- One of four struts between a drone's body and its skids, leaning 20 degrees from vertical.
- Measure along the strut from the skid's axis; the body's underside is at 429.4 mm.
- End fittings: both have 20.3 mm bores, 35 mm deep. Their stops are 13 mm from the skid's axis and 13 mm from the body.
- A tank bracket slides on from one end and sits midway.
- M4 cross bolts: at 36 mm in the plane of the lean, and at 237.6 and 393.4 mm at right angles to it.
- Landing load: 199 N vertically at the skid. The upper fitting's mouth is at 381.4 mm.
- Wet grass, mud and pesticides.
- 12,000 a year, at low cost.

Bending at the upper fitting decides the section. The lever is 381.4 x sin 20° = 130 mm, so the moment is 26 N m. A tube of 20 x 1.5 mm has a modulus of 375 mm³ and sees 69 MPa, about a third of what 6063-T6 yields at.

The tube is stock, so the strut is only sawn to 403.4 mm, drilled and anodised against the chemicals. That length fills the space between the two stops. The outside is a plain 20 mm along its whole length, which lets the bracket slide on from an end.

The three cross holes are 4.2 mm, for M4 bolts. The upper two run at right angles to the lean, so they cut the wall near the neutral axis and cost little strength. The lowest runs the other way, but it lies inside the lower fitting, where the moment is small.

CAD program (OpenSCAD, mm):

```openscad
// Leg.

$fn = 96;

ARM_Z = 465;  // the plane of the arms, over the floor
BODY_BOTTOM = -48;
SPLAY = 20;
LEG_D = 20;
LEG_WALL = 1.5;
SKID_SLEEVE_D = 27;
SKID_Z = SKID_SLEEVE_D / 2;
LEG_TOP = ARM_Z + BODY_BOTTOM;
LEG_SPAN = (LEG_TOP - SKID_Z) / cos(SPLAY);  // from the skid's axis to the body
FITTING_D = 26;
LEG_STOP = 13;
LEG_BOLT = 36;
CROSS_HOLE = 4.2;
BRACKET_BOLT = 21;
TANK_Z = 215;
TANK_FLANGE_T = 4;
BRACKET_AT = (TANK_Z + TANK_FLANGE_T / 2 - SKID_Z) / cos(SPLAY);  // along the leg
eps = 0.1;

// Cross holes as [z from the skid's axis, angle from +x].
leg_holes = [
    [LEG_BOLT, 0],
    [BRACKET_AT + BRACKET_BOLT, 90],
    [LEG_SPAN - LEG_BOLT, 90]
];

module tube(d, wall, length) {
    difference() {
        cylinder(d = d, h = length);
        translate([0, 0, -eps])
            cylinder(d = d - 2 * wall, h = length + 2 * eps);
    }
}

module cross_hole(z, angle) {
    translate([0, 0, z])
        rotate([0, 90, angle])
            cylinder(d = CROSS_HOLE, h = 2 * FITTING_D, center = true);
}

module leg() {
    difference() {
        translate([0, 0, LEG_STOP])
            tube(LEG_D, LEG_WALL, LEG_SPAN - 2 * LEG_STOP);
        for (hole = leg_holes)
            cross_hole(hole[0], hole[1]);
    }
}

leg();
```
